Background: the control panel of a benchtop robot is an angled extrusion, open at the rear, and its left end shows a sawn edge and open cavities. This part closes that end. Hands brush against it whenever someone lifts or wipes the machine.

Coordinates are back from the panel's foremost edge, then up from the bench.
- Panel outline at the end face: (60, 140), (38, 140), (0, 105), (20, 15), (44.5, 15), (44.5, 18), (60, 18).
- M3 threads, 8 deep, in the end face: (55.5, 129), (41, 134), (6, 103.5), (25.5, 21), (54, 21.5).
- The base's side wall starts at 60 and stands 1 mm further out than the panel's end.
- No working load.
- 300 a year.

A flat plate is enough, so it is laser-cut from 3 mm 5052 sheet, tumbled to take the edge off for hands, and powder coated.

Its outline follows the panel but stands about 0.5 mm proud along the top, the front and the foot, which hides the sawn edge even if the section varies a little. Behind 44.5 the bottom edge runs straight on, 3.5 mm below the panel, and covers the step in its underside. The rear edge stops at 60, where it butts against the side wall. Corners have a 2 mm radius.

Five countersunk M3 screws hold it. Their heads need about 1.7 mm of depth, so 3 mm of sheet leaves metal under the cone and the heads finish flush, with nothing to catch a sleeve. The plate ends up 2 mm outside the side wall's face, a visible step that reads as a border.

CAD program (CadQuery, mm):

```python
"""Left trim."""

import cadquery as cq

BASE_FRONT = 60
FOOT_H = 15
DECK_Z = 140
TRIM_T = 3
KNEE_Z = 105
SLOPE_Y = 38
TOE_Y = 20
TRIM_SCREWS = [(55.5, 129), (41, 134), (6, 103.5), (25.5, 21), (54, 21.5)]
CLEARANCE = {3: 3.4, 4: 4.5, 5: 5.5, 6: 6.6, 8: 9}


def countersunk(body, plane, points, m):
    """Countersunk clearance holes that enter the body at points of the plane."""
    return body.copyWorkplane(plane).pushPoints(points).cskHole(CLEARANCE[m], 2.24 * m, 90)  # ISO 10642


part = (
    cq.Workplane("YZ")
    .polyline([
        (BASE_FRONT, DECK_Z + 0.5),
        (SLOPE_Y - 0.5, DECK_Z + 0.5),
        (-0.5, KNEE_Z),
        (TOE_Y - 0.5, FOOT_H - 0.5),
        (BASE_FRONT, FOOT_H - 0.5),
    ])
    .close()
    .extrude(-TRIM_T)
    .edges("|X")
    .fillet(2)
)
outside = cq.Workplane("ZY", origin=(-TRIM_T, 0, 0))
part = countersunk(part, outside, [(z, y) for y, z in TRIM_SCREWS], 3)

result = part
```
